Design the rear cover for the housing that turns a robot's forearm. A motor sticks out of the housing's open back, with cables beside it.

Datum: the forearm's axis and the housing's flat rear face.

- Face outline: radius 84 mm below the axis, drawn up smoothly to 131 mm above it; the cover should continue this shape
- Motor: axis 72 mm up; 60 mm square to 40 mm behind the face, then 46 mm round to 58 mm
- M4 threads in the face: 60 mm to either side at 76 mm up, and 68 mm to either side at 34 mm down
- Another cover's edge runs 1 mm outside the housing's outline, so nothing may bulge past it
- Chips, coolant mist, occasional knocks; removed for motor service
- 60 a year

The shape is double-curved and the number is 60, which suits printing in PA12 without a tool.

The cover starts on the housing's own outline, 84 and 131, and draws in over 66 mm to 64 and 110 at its closed end. It never grows past the face, so the neighbouring edge stays free. With a 3 mm wall, the inside ends about 5 behind the motor, and the slimmer end still clears the round encoder.

Four M4 × 16 screws hold it. Each head sits low in a well, on 8 mm of nylon, so the screws stay short. But the threads lie near the rim while the shell draws in, so the wells run out through the skin and would leave feather edges there. From 22 above each screw seat I open them sideways as clean notches, which also let the driver in.

Dry, the 3 mm rim would let coolant mist in: it is a bare printed edge on the housing's face, held at only four points. So the cover goes on with a bead of silicone liquid gasket all round, of the neutral-curing kind, which gives off no acid beside the motor's plugs. The bead passes on the motor's side of the screw holes, because their wells are open to the mist, and it is renewed each time the cover comes off.

CAD program (CadQuery, mm):

```python
"""J4 hood: the rear cover of J4, the joint that turns the forearm.

The housing's rear face lies on x = -180, and the forearm's axis runs along x at y = 0, z = 215. The cover reaches from the face toward +x; z is up.
Its rim closes on a bead of neutral-curing silicone liquid gasket, which passes on the motor's side of the screw holes.
"""

import math
import cadquery as cq

BOTH = (-1, 1)


def polar(radius, degrees):
    return radius * math.cos(math.radians(degrees)), radius * math.sin(math.radians(degrees))


# The M4x16 cap screws: the thickness that they clamp and how deep the heads are sunk.
GRIP = 8
SINK = 70
CLEARANCE = 4.5
COUNTERBORE = 8
J4_UP = 215
HOOD_WALL = 3
J4_HOOD_X = -180
J4_END_X = -114
J4_COVER = [(J4_HOOD_X, 84, 131), (-155, 83, 131), (-132, 79, 127), (-120, 73, 120), (J4_END_X, 64, 110)]
J4_COVER_NOTCH = (22, (153, -153, 27, -27))
J4_COVER_SCREWS = [(s * y, J4_UP + z) for s in BOTH for y, z in ((60, 76), (68, -34))]
SEAT_X = J4_HOOD_X + GRIP


def across(level):
    """The workplane square to the x axis; its coordinates are y and z."""
    return cq.Workplane("YZ", origin=(level, 0, 0))


def rod(d, start, end):
    """A rod along x at each screw."""
    return across(start).pushPoints(J4_COVER_SCREWS).circle(d / 2).extrude(end - start)


def flowing(rows):
    """A smooth body through rows of (level, outline)."""
    wires = [across(level).spline(points, periodic=True, makeWire=True).val() for level, points in rows]
    return cq.Workplane(obj=cq.Solid.makeLoft(wires))


def egg(radius, top, wall=0):
    """The J4 housing's section: round below the axis, and drawn up over the motor."""
    return [(y, J4_UP + z * ((top - wall) / (radius - wall) if z > 0 else 1)) for y, z in (polar(radius - wall, 22.5 * k - 80) for k in range(16))]


outer = flowing([(x, egg(r, top)) for x, r, top in J4_COVER])
room = flowing([(x - 1 - k / 2, egg(r, top, HOOD_WALL)) for k, (x, r, top) in enumerate(J4_COVER)])

# A printed shell whose screws sit in wells.
hollow = room.cut(rod(COUNTERBORE + 6, J4_HOOD_X - 2, J4_HOOD_X + GRIP + SINK))
hood = (
    outer.cut(hollow)
    .cut(rod(COUNTERBORE + 0.5, SEAT_X, SEAT_X + SINK))
    .cut(rod(CLEARANCE + 0.3, SEAT_X - GRIP - 1, SEAT_X))
)

height, ways = J4_COVER_NOTCH
for (y, z), way in zip(J4_COVER_SCREWS, ways):
    notch = (
        cq.Workplane("YZ", origin=(SEAT_X + height, y, z))
        .center(*polar(COUNTERBORE, way))
        .slot2D(2 * COUNTERBORE + COUNTERBORE + 0.5, COUNTERBORE + 0.5, way)
        .extrude(SINK)
    )
    hood = hood.cut(notch)

result = hood
```
